- Hollow journal of a water cannon's swivel: a housing turns on it while 80 L/s flow through. 80 a year.
- Datum: swivel axis, z from the worm wheel's middle plane.
- Welded at z -52 to a pipe, 130 × 8 on one axis and 124 × 6 on the other.
- Two bearings 110 × 140 × 16, at z -36 to -20 and 25 to 41. A worm wheel of 110.2 bore is clamped between them, with a key 8 × 7 × 32 centred at z 2.
- A ring nut M108 × 1.5, 11 high, sits on the upper bearing. All of these slide on from above.
- Two O-rings at z 56 to 70 seal on a diameter of 104; the housing's cap begins at z 74. A dust ring, 115 bore and 2 thick, runs at z -41.
- Loads: 13.6 kN of water thrust along the axis, 0.7 kN m of recoil, 280 N m on the key.

Water, welding and sliding seals all point to 304 stainless. The part is turned from hollow bar, roughed first and finished in one chucking after it is welded to its pipe. Seats, thread and seal land then share one axis whatever the weld has pulled.

The diameters fall from the weld upward, 130, 118, 110, 108 and 104 mm, so that bearings, wheel and nut pass every step before their own. The 118 mm shoulder at z -36 carries the lower bearing.

The bore is 96 mm, which gives 11 m/s. A larger one would thin the wall under the 4 mm keyseat, where 3 mm remain. The thrust runs through the thread's relief: 13.6 kN over 1,520 mm² is 9 MPa, and the recoil adds 19 at most. At 280 N m the key presses its seat with 53 MPa.

A groove 2.65 mm wide holds the dust ring.

CAD program (build123d, mm):

```python
"""Spigot."""

import math
from build123d import *

SPIGOT_END = -52
NECK_TOP = 74
SWIVEL_BEARING, SWIVEL_BEARING_AT = (110, 140, 16), (-36, 25)  # a floating 61822 below; above, a four-point bearing that takes the water's 13.6 kN
SWIVEL_KEY = (8, 7, 32, 2)


def across(x):
    """The plane at x in which y and z are drawn; it faces +x."""
    return Plane.YZ.offset(x)


def rectangle(x0, y0, x1, y1, r=0):
    return [(x0, y0, r), (x1, y0, r), (x1, y1, r), (x0, y1, r)]


def centred(length, width, r=0, x=0, y=0):
    return rectangle(x - length / 2, y - width / 2, x + length / 2, y + width / 2, r)


def wire(points):
    """A closed outline through (x, y); a third number rounds that corner or, if negative, chamfers it."""
    corners, edges = [], []
    for k, p in enumerate(points):
        at, size = Vector(*p[:2]), p[2] if len(p) > 2 else 0
        a, b = ((Vector(*q[:2]) - at).normalized() for q in (points[k - 1], points[(k + 1) % len(points)]))
        half = math.radians(a.get_angle(b)) / 2
        back = size / math.tan(half) if size > 0 else -size
        corners.append((at + a * back, at + (a + b).normalized() * (size / math.sin(half) - size) if size > 0 else None, at + b * back))
    for k, (start, middle, end) in enumerate(corners):
        for p, q in ((corners[k - 1][2], start), (start, end)):
            if (q - p).length > 1e-6:
                edges.append(Edge.make_three_point_arc(p, middle, q) if p is start and middle is not None else Edge.make_line(p, q))
    return Wire(edges)


def sketch(plane, outline, cutouts=(), holes=()):
    """An outline (or a diameter) less cutouts and round holes (x, y, d)."""
    circle = lambda x, y, d: Wire.make_circle(d / 2, Plane((x, y, 0)))
    with BuildSketch() as drawn:
        add(Face(wire(outline) if isinstance(outline, list) else circle(0, 0, outline), [*map(wire, cutouts), *(circle(*h) for h in holes)]))
    return plane * drawn.sketch


def plate(plane, thickness, outline, cutouts=(), holes=(), mode=Mode.ADD):
    extrude(sketch(plane, outline, cutouts, holes), thickness, dir=plane.z_dir, mode=mode)


def turned(profile, plane=Plane.XY, mode=Mode.ADD):
    """Revolves a profile (radius, height) about the plane's normal."""
    revolve(sketch(Plane(plane.origin, x_dir=plane.x_dir, z_dir=-plane.y_dir), profile), Axis(plane.origin, plane.z_dir), mode=mode)


def keyseat(key, shaft_d):
    """A DIN 6885 seat on the +x side of a shaft along z: the plane of its floor, and its outline."""
    width, height, length, middle = key
    return across(shaft_d / 2 - math.ceil(height / 2 + 0.1)), centred(width, length, width / 2, 0, middle)


SEAT_R = SWIVEL_BEARING[0] / 2
NUT_AT, NUT_THREAD = SWIVEL_BEARING_AT[1] + SWIVEL_BEARING[2], (108, 1.5)
SPIGOT = [(48, SPIGOT_END, -4), (65, SPIGOT_END, -1), (65, -44), (59, -44), (59, -42), (57.6, -42), (57.6, -39.35), (59, -39.35), (59, SWIVEL_BEARING_AT[0], -0.5), (SEAT_R, SWIVEL_BEARING_AT[0]),
          (SEAT_R, NUT_AT - 1), (52.8, NUT_AT - 1), (52.8, NUT_AT + 3), (NUT_THREAD[0] / 2, NUT_AT + 3), (NUT_THREAD[0] / 2, NUT_AT + 12, -1), (52, NUT_AT + 12), (52, NECK_TOP - 1, -1.5), (48, NECK_TOP - 1, -1)]

with BuildPart() as spigot:
    turned(SPIGOT)
    floor, outline = keyseat(SWIVEL_KEY, 2 * SEAT_R)
    plate(floor, 10, outline, mode=Mode.SUBTRACT)

result = spigot.part
```
